- Closes the back of a benchtop centrifuge and carries its mains inlet, exhaust fan and lid hinge. 4,000 a year.
- Datum, in mm: x forward from the panel's rear face, y from the middle, z above the bench.
- Base: top at z 15, with 4.5 mm holes at x 11.1, y ±45, screwed from below.
- Housing: two screw bosses end at z 97, x 25.1, y ±84, also driven from below. Its rear opening is 177 wide at the foot; its inner sides are 194 apart at z 95.
- Hinge bracket: on the rear face, M4 screws from behind at y ±34, z 82.
- Inlet: body 47 × 27.5 at y 0, z 47; M3 screws 20 above and below.
- Fan: 50 square, bore 48, at y 60, z 47; M3 holes on a 40 square; 20 m³/h outward.
- Load: 10 N backwards on the open lid at z 300.
- Fingers stay out; protective earth is required.

One sheet has to join base, housing and hinge, so it is laser cut from 2 mm DC01, bent with a single radius and zinc plated.

A foot across the full 190 mm stands on the base. Two ears, 18 mm wide, reach 32 mm forward under the housing's bosses and tie the top. At its foot the panel laps the housing's opening by 6.5 mm a side.

The section through inlet and fan is the weakest, with about 115 mm of sheet left. Even without help from the ears, the bump bends it with only 10 × (300 - 47) / (115 × 2² / 6) = 33 MPa.

Two millimetres hold barely three M4 threads, so clinch nuts take the base and hinge screws.

Nine slots, 3 mm wide, form the fan's grille. They keep fingers out and leave about 1,060 mm² open, which 20 m³/h crosses at about 5 m/s. A 4 mm hole beside the inlet takes the earth stud.

The model, in CadQuery:

```python
"""Rear panel, modelled lying on its rear face: the model's x, y and z are the brief's y, z and x.

REAR_SCREWS, EAR_SCREWS and HINGE_X count the brief's x from the rotor's axis, 90.1 mm ahead of the rear face.
"""

from math import sqrt
import cadquery as cq

BOSS_END = 97
FLOOR, PLATE_T, SHEET_T, BEND_R = 12, 3, 2, 2
BASE_TOP = FLOOR + PLATE_T
REAR_SCREWS = ((-79, -45), (-79, 45))
EAR_SCREWS = ((-65, -84), (-65, 84))
EAR_W = 18
REAR_HALF, REAR_FLANGE, EAR_LENGTH = 95, 18, 32
INLET_AT, INLET_CUT, INLET_PITCH, EARTH_AT = (0, 47), (47.5, 28), 40, (29.5, 27)  # y and z on the rear panel
FAN_AT = (60, 47)
FAN_D = 48
FAN_PITCH = 40
GRILLE = range(-20, 21, 5)
VENT = (3, 40)
HINGE_X = -88
EYE_D = 4.2
REAR_X = HINGE_X - EYE_D / 2  # the face between hinge bracket and rear panel
BRACKET_SCREWS = ((-34, 82), (34, 82))
CLEAR_3 = 3.4
CLEAR_4 = 4.5
CLINCH_4 = 5.4


def flange(x0, x1, y, length, way):
    """A right-angle bend at the edge y of a sheet that lies on z = 0, and the flange that rises from it."""
    outer = SHEET_T + BEND_R
    k = sqrt(0.5)
    return (
        cq.Workplane("YZ", origin=(x0, 0, 0))
        .moveTo(y, 0)
        .threePointArc((y + way * outer * k, outer - outer * k), (y + way * outer, outer))
        .lineTo(y + way * outer, length)
        .lineTo(y + way * BEND_R, length)
        .lineTo(y + way * BEND_R, outer)
        .threePointArc((y + way * BEND_R * k, outer - BEND_R * k), (y, SHEET_T))
        .close()
        .extrude(x1 - x0)
    )


REAR_LOW, REAR_TOP = BASE_TOP + SHEET_T + BEND_R, BOSS_END - SHEET_T - BEND_R
INLET_SCREWS = [(INLET_AT[0], INLET_AT[1] + way * INLET_PITCH / 2) for way in (-1, 1)]
FAN_SCREWS = [(FAN_AT[0] + way * FAN_PITCH / 2, FAN_AT[1] - way * FAN_PITCH / 2) for way in (-1, 1)]

part = (
    cq.Workplane("XY", origin=(0, REAR_LOW, 0))
    .box(2 * REAR_HALF, REAR_TOP - REAR_LOW, SHEET_T, centered=(True, False, False))
)
part = part.cut(
    cq.Workplane("XY").center(*INLET_AT).rect(*INLET_CUT).extrude(SHEET_T).edges("|Z").fillet(1)
)
for places, d in ((INLET_SCREWS + FAN_SCREWS, CLEAR_3), (BRACKET_SCREWS, CLINCH_4), ([EARTH_AT], 4)):
    part = part.cut(cq.Workplane("XY").pushPoints(places).circle(d / 2).extrude(SHEET_T))
for y in GRILLE:
    part = part.cut(
        cq.Workplane("XY")
        .center(FAN_AT[0] + y, FAN_AT[1])
        .slot2D(round(sqrt(FAN_D**2 - 4 * y**2)), VENT[0], 90)
        .extrude(SHEET_T)
    )

part = part.union(flange(-REAR_HALF, REAR_HALF, REAR_LOW, REAR_FLANGE, -1))
for _, y in EAR_SCREWS:
    part = part.union(flange(y - EAR_W / 2, y + EAR_W / 2, REAR_TOP, EAR_LENGTH, 1))
for places, z, d in ((REAR_SCREWS, BASE_TOP, CLINCH_4), (EAR_SCREWS, BOSS_END, CLEAR_4)):
    part = part.cut(
        cq.Workplane("XZ", origin=(0, z, 0))
        .pushPoints([(y, x - REAR_X) for x, y in places])
        .circle(d / 2)
        .extrude(1.5 * SHEET_T, both=True)
    )

result = part
```
